The robot looks through two cameras that tilt on one shaft, one each side of a small tower. This is the housing for the right-hand one. Take x forward and z up from the tilt axis, and y to the right from the tower's middle.

The shaft is 8 mm, ends at y = 20, and has a flat 3 mm below its axis, with the cameras level, from y = 12 outward and an M4 thread in its end. The tower, with its bushes, reaches y = 11; it is 34 mm wide in x and rounded 17 mm above the axis. A lid lies 44 mm below the axis, from x = −34 to 26.

The camera is 31 mm square, from x = 9 to the lens front at 42, centred on y = 31, with M3 threads underneath at x = 14 and 26. Its lead leaves the back. It needs a clear window 2 mm thick.

Tilt runs from 30° down to 90° up, and something must stop it just past both ends against 0.7 N·m. Avoid stray reflections.

Printed PA12 lets pocket, hub, hood and end stops be one piece. It is painted, and black inside against reflections.

The body runs from y = 11.5 to 51 and is 44 mm high, starting 34 mm behind the axis. Its rounded lower rear corner swings at a radius of about 39 mm and clears the lid. The camera slides in from the front into a 32 mm wide pocket, and countersunk M3 screws hold it from below. A 6 mm hole at the back passes the lead.

Behind the camera a 14 mm hub crosses the pocket. It has a D-shaped bore for the shaft with 0.15 mm of play, and a long M4 screw from outside clamps it to the shaft's end.

Ahead of x = 34 the hood widens inward to y = 2.5. Its lower edge meets the tower about 2° past the lowest tilt. A lug at the top rear meets the tower 2° past the highest. The window sits in a recess from x = 43, 1 mm ahead of the lens, under a hood that slants forward at the top.

The model, in FreeCAD:

```python
"""Right camera housing. X forward, Z up; Y points to the left here, so the part lies at negative Y."""

import FreeCAD as App
import Part
from FreeCAD import Vector

CLEAR = {3: 3.4, 4: 4.5, 5: 5.5, 6: 6.6, 8: 9}  # ISO 273 medium
SINK = 2.24  # ISO 10642 head over thread diameter
WALL = 3
TOWER_R = 17
TILT_SHAFT = (8, 20)  # diameter, half length
EYE_X, EYE_Y, EYE_H = (-34, 47, 57), (11.5, 51), 44  # camera housing: rear, lip, peak of the hood
EYE_R = 7
TILT_LUG = (-29, -18, 3, TOWER_R + 1)  # on each camera housing: from, to, inner end, underside. It meets the tower 2 degrees past the range
HOOD = (34, 2.5)  # where it widens, and to what
CAMERA = (31, 9, 42)  # side, rear, lens
CAMERA_Y = 31
CAMERA_SCREWS = (14, 26)


def box_of(x0, x1, y0, y1, z0, z1, r=0):
    """A box between these limits, its edges along X rounded."""
    box = Part.makeBox(x1 - x0, y1 - y0, z1 - z0, Vector(x0, y0, z0))
    if r:
        box = box.makeFillet(r, [e for e in box.Edges if abs(e.tangentAt(e.FirstParameter).x) > 0.9])
    return box


def sunk(m, depth):
    """A countersunk clearance hole down from the origin, for ISO 10642."""
    head, shank = SINK * m / 2, CLEAR[m] / 2
    return Part.makeCylinder(shank, depth, Vector(0, 0, -depth)).multiFuse([
        Part.makeCone(shank, head, head - shank, Vector(0, 0, shank - head)),
        Part.makeCylinder(head, 1),
    ]).removeSplitter()


TILT_FLAT = TILT_SHAFT[0] / 2 - 1  # from the axis to the flats at the shaft's ends
TILT_FLAT_Y = 12
PANE = (HOOD[1] + 2.5, EYE_Y[1] - 2.5, EYE_H / 2 - 2.5, EYE_R - 2.5)  # the recess in the hood
CAMERA_FLOOR = -CAMERA[0] / 2
EYE_SCREW_Y = EYE_Y[1] - 4
HUB_PLAY = 0.15  # round the shaft; the hub screw clamps the housing


def make_left_camera_housing():
    """About the tilt axis, looking along X."""
    rear, lip, peak = EYE_X
    h, room = EYE_H / 2, CAMERA[0] / 2 + 0.5
    along_y = Vector(0, 1, 0)

    housing = box_of(rear, HOOD[0], *EYE_Y, -h, h, EYE_R)
    housing = housing.makeFillet(5, [e for e in housing.Edges if e.CenterOfMass.x < rear + 0.01])
    lug = box_of(TILT_LUG[0], TILT_LUG[1], TILT_LUG[2], EYE_Y[0] + EYE_R, TILT_LUG[3], h)
    hood = box_of(HOOD[0], peak, HOOD[1], EYE_Y[1], -h, h, EYE_R)
    housing = housing.fuse(lug).fuse(hood).removeSplitter()

    slant = Part.Face(Part.makePolygon([
        Vector(lip, 0, -h), Vector(peak + 1, 0, -h), Vector(peak + 1, 0, h), Vector(peak, 0, h), Vector(lip, 0, -h),
    ])).extrude(Vector(0, EYE_Y[1] + 1, 0))
    housing = housing.cut(slant)  # the hood's slant
    housing = housing.cut(box_of(CAMERA[2] + 1, peak + 5, PANE[0], PANE[1], -PANE[2], PANE[2], PANE[3]))
    housing = housing.cut(box_of(rear + WALL, peak + 5, CAMERA_Y - room, CAMERA_Y + room, CAMERA_FLOOR, room, 1))

    hub = Part.makeCylinder(7, EYE_Y[1] - EYE_Y[0] - 2, Vector(0, EYE_Y[0] + 1, 0), along_y)  # the hub
    housing = housing.fuse(hub).removeSplitter()

    flat_start = TILT_FLAT_Y + 0.5
    bore = Part.makeCylinder(TILT_SHAFT[0] / 2 + HUB_PLAY, TILT_SHAFT[1] - flat_start + 3, Vector(0, flat_start - 3, 0), along_y)
    bore = bore.cut(Part.makeBox(10, TILT_SHAFT[1] - flat_start + 1, 2, Vector(-5, flat_start, -TILT_FLAT - HUB_PLAY - 2)))
    housing = housing.cut(bore)
    housing = housing.cut(Part.makeCylinder(4, 5, Vector(0, EYE_SCREW_Y, 0), along_y))
    housing = housing.cut(Part.makeCylinder(CLEAR[4] / 2, EYE_SCREW_Y - TILT_FLAT_Y, Vector(0, TILT_FLAT_Y, 0), along_y))

    for x in CAMERA_SCREWS:
        screw = sunk(3, 8)
        screw.Placement = App.Placement(Vector(x, CAMERA_Y, -h), App.Rotation(Vector(1, 0, 0), 180))
        housing = housing.cut(screw)
    housing = housing.cut(Part.makeCylinder(3, 2 * WALL + 1, Vector(rear - WALL - 0.5, CAMERA_Y, 11), Vector(1, 0, 0)))  # the lead
    return housing.removeSplitter()


result = make_left_camera_housing().mirror(Vector(0, 0, 0), Vector(0, 1, 0))
Part.show(result)
```
